The removable lead of a micro servo needs a strain relief that also closes the opening around its plug. Distances run outward from the floor of a recess in the servo's end wall.

- Recess: 7.3 × 4.1 mm, 0.6 mm deep, formed by two shells.
- Plug: nylon, 4.7 × 2.2 mm with side ears 5.7 × 1.1 mm; its rear end stands 1.1 mm out from the floor.
- Wires: three, 0.9 mm over the insulation, 1.5 mm apart at the plug, side by side in the ribbon.
- A 10 N tug on the ribbon must not reach the crimps.
- Fingers must be able to pull the plug out.
- Dust and grass around it. One per servo, 200,000 a year.

A soft part moulded straight onto the wired plug can grip wires and plug alike, so this is an overmoulding in TPE, of a grade that bonds to nylon.

The flange is 7.3 × 4.2 mm, 0.1 mm higher than the recess, and is squeezed as the plug goes in. At 1.9 mm thick it stands 1.3 mm out of the wall, enough for fingernails.

The plug's rear sits 1.1 mm deep in the flange. Behind it, the rest of the flange and a 1.7 mm boss enclose 2.5 mm of wire. Over that length the wires close up from 1.5 to 0.9 mm spacing, so a pull wedges them into the narrowing rubber. The enclosed surface is about 19 mm², and 10 N makes 0.5 MPa of shear.

The plug has no undercut in the collar, so its hold rests on the bond. A pull test has to prove that. The boss, 4.4 × 2.6 mm with rounded edges, is smaller than the flange and lets the ribbon bend away more gently.

The model, in build123d:

```python
"""Collar. Moulded over the plug's rear and the wires, so that a pull on the lead doesn't reach the crimps.

x = 0 lies on the floor of the recess, and outward is -x.
"""

from build123d import *

MINI_PITCH = 1.5
MINI_W = 4.7
MINI_H = 2.2
MINI_SEAT = 1.1
EAR_SPAN = 5.7
EAR_H = 1.1
COLLAR_W, COLLAR_H, COLLAR_T, COLLAR_R, BOSS_W, BOSS_H, BOSS_L = 7.3, 4.2, 1.9, 0.5, 4.4, 2.6, 1.7
WIRE = 0.9


def mini_rear():
    """The part of the miniature plug that lies in the collar; x = 0 is the collar's front face."""
    with BuildPart() as rear:
        with BuildSketch(Plane.YZ):
            Rectangle(MINI_W, MINI_H)
            Rectangle(EAR_SPAN, EAR_H)
        extrude(amount=-MINI_SEAT)
    return rear.part


def collar_skin():
    with BuildPart() as collar:
        with BuildSketch(Plane.YZ):
            RectangleRounded(COLLAR_W, COLLAR_H, COLLAR_R)
        extrude(amount=-COLLAR_T)
        fillet(collar.edges().group_by(Axis.X)[0], 0.4)
        with BuildSketch(Plane.YZ.offset(-COLLAR_T)):
            RectangleRounded(BOSS_W, BOSS_H, BOSS_H / 3)
        extrude(amount=-BOSS_L)
        fillet(collar.edges().group_by(Axis.X)[0], 0.5)
    return collar.part


def ribbon_end():
    """The three wires, where they close up behind the miniature plug"""
    with BuildPart() as wires:
        for x, pitch in ((-MINI_SEAT, MINI_PITCH), (-COLLAR_T - BOSS_L, WIRE)):
            with BuildSketch(Plane.YZ.offset(x)):
                SlotOverall(2 * pitch + WIRE, WIRE)
        loft()
    return wires.part


with BuildPart() as collar:
    add(collar_skin())
    add(mini_rear(), mode=Mode.SUBTRACT)
    add(ribbon_end(), mode=Mode.SUBTRACT)

result = collar.part
```
